Fingers and grit must be kept off the chain that drives a cart's right track. The case stands on a flat motor plate, its datum face, and a separate lid will close it. In mm from the frame's front and the floor, the chain runs round shafts at (425, 202) and (468.8, 86), reaching 23 from each axis; the shafts end 33 out from the plate. Four bolt heads, 7.6 high and 12 across with their washers, stand at 45° on a 94 circle round the upper shaft and shift 1.5 up or down with it. Four screw heads, 5 high, stand at 45° on a 44 circle round the lower one. M5 threads are at (401, 147), (431, 72) and (425, 234). The plate is flat from 384 back and, below, ends 37 from the lower axis. The case must miss a screw head in the plate's front lip, which reaches back to 387 at a height of 138, and one on the plate at (400, 86), 6.2 high. The case must come off with the chain closed, and may, with its lid, stand out 90. It gets knocks and splashes; 100 a year.

A deep, hollow shape at 100 a year does not pay for a mould, so I print it in PA12 with 3 mm walls.

The back has a slot-shaped window 49 mm wide round both shafts. It clears the chain by about 1.5 mm each side, so the case lifts straight off. With the upper shaft fully raised, the chain all but touches the window's top, and the case is nudged up a little as it comes off. Behind a 3 mm floor, a 7 mm hollow clears the low screw heads on the plate, and the rim seats on the plate round it. Notches 8 mm deep, walled off from the inside, give three of the bolt heads room to shift; the fourth stands mostly in the window, and a notch in the window's edge clears the rest.

Two open channels, 14 mm wide, lead a key to the lower mounting screws from outside. The third screw lies under the lid. The case is 46 mm deep, beyond the shafts' ends. Four 9 mm posts take M3 brass inserts for the lid. The mounting screws bear on nylon, so they are tightened lightly and locked with adhesive.

The model, in CadQuery:

```python
"""Chain case right: the left one, mirrored. X runs back from the frame's front and Y up from the floor.
The motor plate is at Z = 0, and the case stands out from it toward -Z."""

import math
import cadquery as cq

CLEAR = {3: 3.4, 4: 4.5, 5: 5.5, 6: 6.6, 8: 8.4}
MOTOR_Y, MOTOR_Z = 425, 202
MOTOR_CIRCLE = 94
MOTOR_SLOT = 3
SIDE_PITCH = 8
SIDE_LINKS = 46
SIDE_TEETH = 15
DRIVE_Z = 86
DRIVE_Y = MOTOR_Y + math.sqrt(((SIDE_LINKS - SIDE_TEETH) / 2 * SIDE_PITCH) ** 2 - (MOTOR_Z - DRIVE_Z) ** 2)
CASE_HALF, CASE_TOP, CASE_R, CASE_CORNER = 39, 246, 35.5, 9
CASE_KNEE_Z, CASE_CHIN, CASE_NECK_Z = 152, (416, 75), 201
CASE_DEPTH = 46
BOLT_NOTCH = 13  # over the heads of the motor's bolts
CASE_BACK, CASE_WALL = 7, 3
CASE_WINDOW = 49  # the case comes off over the fitted chain, which bares the bolts that set its slack
CHANNELS, CHANNEL_D = (((401, 147), 185), ((431, 72), 215)), 14  # mounting screw, and the way that its channel opens
CASE_SCREWS = (*(at for at, _ in CHANNELS), (MOTOR_Y, 234))  # the third lies under the lid
LID_SCREWS = ((397, 232), (454, 232), (420, 93), (497.5, 93))
LID_BOSS = 9
INSERT_D, INSERT_LENGTH = 4, 6


def polar(r, degrees):
    return cq.Vector(r * math.cos(math.radians(degrees)), r * math.sin(math.radians(degrees)))


def tangent(point, centre, r, side):
    """Where a line from the point touches the circle; side 1 is anticlockwise from the point."""
    reach = cq.Vector(point) - centre
    return centre + polar(r, math.degrees(math.atan2(reach.y, reach.x) + side * math.acos(r / reach.Length)))


def corners(face, *points):
    return [min(face.Vertices(), key=lambda v: (v.Center() - cq.Vector(point)).Length) for point in points]


MOTOR_BOLTS = [polar(MOTOR_CIRCLE / 2, 45 + 90 * k) for k in range(4)]
DRIVE, MOTOR = cq.Vector(DRIVE_Y, DRIVE_Z), cq.Vector(MOTOR_Y, MOTOR_Z)


def case_outline():
    rear, front = MOTOR_Y + CASE_HALF, MOTOR_Y - CASE_HALF
    neck, knee, top = (rear, CASE_NECK_Z), (front, CASE_KNEE_Z), [(rear, CASE_TOP), (front, CASE_TOP)]
    lower, upper = tangent(CASE_CHIN, DRIVE, CASE_R, 1), tangent(neck, DRIVE, CASE_R, -1)
    wire = (
        cq.Workplane("XY")
        .polyline([upper, neck, *top, knee, CASE_CHIN, lower])
        .threePointArc(DRIVE - cq.Vector(0, CASE_R), upper)
        .close()
        .val()
    )
    face = cq.Face.makeFromWires(wire)
    face = face.fillet2D(CASE_CORNER, corners(face, *top, CASE_CHIN))
    face = face.fillet2D(3 * CASE_CORNER, corners(face, neck, knee))
    return face.outerWire()


def case_channels(height, grow=0):
    """Open channels down the case's front, through which a key reaches the mounting screws."""
    channels = cq.Workplane("XY")
    width = CHANNEL_D + 2 * grow
    for at, way in CHANNELS:
        middle = cq.Vector(at) + polar(CHANNEL_D, way)
        channels = channels.pushPoints([middle]).slot2D(2 * CHANNEL_D + width, width, way)
    return channels.extrude(height)


def case_room(height):
    return (
        cq.Workplane("XY")
        .add(case_outline())
        .toPending()
        .offset2D(-CASE_WALL)
        .extrude(height)
        .cut(case_channels(height, CASE_WALL))
    )


def bolt_notches(height, grow=0):
    return (
        cq.Workplane("XY")
        .pushPoints([MOTOR + at for at in MOTOR_BOLTS])
        .rect(BOLT_NOTCH + 2 * grow, BOLT_NOTCH + MOTOR_SLOT + 2 * grow)
        .extrude(height)
        .edges("|Z")
        .fillet(1 + grow)
    )


def cylinders(points, d, height, z=0):
    return cq.Workplane("XY", origin=(0, 0, z)).pushPoints(points).circle(d / 2).extrude(height)


def make_chain_case_left():
    """Its rim lies on the motor plate all round, and passes inside the notches for the motor's bolts."""
    floor = CASE_BACK + CASE_WALL
    case = cq.Workplane("XY").add(case_outline()).toPending().extrude(CASE_DEPTH)
    case = case.cut(case_room(CASE_DEPTH).translate((0, 0, floor)))
    case = case.cut(case_channels(CASE_DEPTH).translate((0, 0, floor)))

    # hollow behind, over the screw heads
    case = case.cut(case_room(CASE_BACK).cut(bolt_notches(CASE_BACK, CASE_WALL)))
    case = case.cut(bolt_notches(CASE_BACK + 1))

    # feet
    case = case.union(cylinders(CASE_SCREWS, CHANNEL_D - 2, CASE_BACK + 1))
    case = case.cut(cylinders(CASE_SCREWS, CLEAR[5], floor))

    reach = MOTOR - DRIVE
    window = (
        cq.Workplane("XY")
        .pushPoints([(MOTOR + DRIVE) * 0.5])
        .slot2D(reach.Length + CASE_WINDOW, CASE_WINDOW, math.degrees(math.atan2(reach.y, reach.x)))
        .extrude(floor)
    )
    case = case.cut(window)

    # posts for the lid's inserts
    case = case.union(cylinders(LID_SCREWS, LID_BOSS, CASE_DEPTH - floor, floor))
    return case.cut(cylinders(LID_SCREWS, INSERT_D, INSERT_LENGTH + 2, CASE_DEPTH - INSERT_LENGTH - 2))


result = make_chain_case_left().mirror("XY")
```
